An underwater lamp has a glass window that must come off by hand to change the bulb. This part holds the window on the lamp's anodised aluminium body. Two lamps per vehicle, 60 parts a year, in sea water to 300 m. The bulb is a 100 W halogen; the water cools the lamp, so it stays off on deck.

Datum: the window's front face, lengths running back.
- Window: 80 mm diameter, 20 mm thick, flat. Its back sits on an O-ring in the body.
- Body: 80.4 mm outside from 22 to 44 mm, then a male M84 x 1.5 thread from 44 to 62 mm.
- The vehicle's wing is 62 mm above the lamp's axis.

Sea pressure pushes the window onto the body, so this part only has to seat the O-ring at the surface and keep the glass in. It sits at the front of the vehicle and will meet rocks and piles. Leave at least 65 mm of the glass clear for the beam.

Because depth pushes the glass home, a plastic is strong enough, and the water round a lit lamp keeps it cool. Acetal turns cleanly, does not corrode or seize on the aluminium thread, and with grease on thread and lip a hand can tighten it.

A lip at the front covers the outer 6 mm of the window and leaves 68 mm clear. Its opening flares to 72 mm at the front. Behind the lip the bore is 80.8 mm, which clears both the window and the body's plain part. The female M84 x 1.5 thread takes the last 19 mm, with a relief groove where the tool runs out.

Outside it is 96 mm in diameter, so there are 6 mm of wall over the thread and 14 mm to the wing. The front edge is rounded off in steps to glance off obstacles. The front is shaped first; then the part is bored and threaded from the back.

The part in FreeCAD (millimetres):

```python
"""Lamp sleeve.

z runs back from the sleeve's front edge, which lies 6 mm ahead of the window's front face.
"""

import FreeCAD as App
import Part
from FreeCAD import Vector

SLEEVE_R = 48
SLEEVE_L = 68
WINDOW_AT = 6
WINDOW_D = 80
LAMP_THREAD = 84
LAMP_THREAD_AT = 50

THREAD_R = LAMP_THREAD / 2
SLEEVE_PROFILE = [(36, 0), (SLEEVE_R - 5, 0), (SLEEVE_R - 1.5, 2), (SLEEVE_R, 7),
                  (SLEEVE_R, SLEEVE_L - 1), (SLEEVE_R - 1, SLEEVE_L), (THREAD_R, SLEEVE_L),
                  (THREAD_R, LAMP_THREAD_AT - 1), (THREAD_R + 0.4, LAMP_THREAD_AT - 1),
                  (THREAD_R + 0.4, LAMP_THREAD_AT - 5), (WINDOW_D / 2 + 0.4, LAMP_THREAD_AT - 5),
                  (WINDOW_D / 2 + 0.4, WINDOW_AT), (34, WINDOW_AT)]

points = [Vector(r, 0, z) for r, z in SLEEVE_PROFILE]
profile = Part.Face(Part.makePolygon(points + [points[0]]))

result = profile.revolve(Vector(0, 0, 0), Vector(0, 0, 1), 360)
Part.show(result)
```
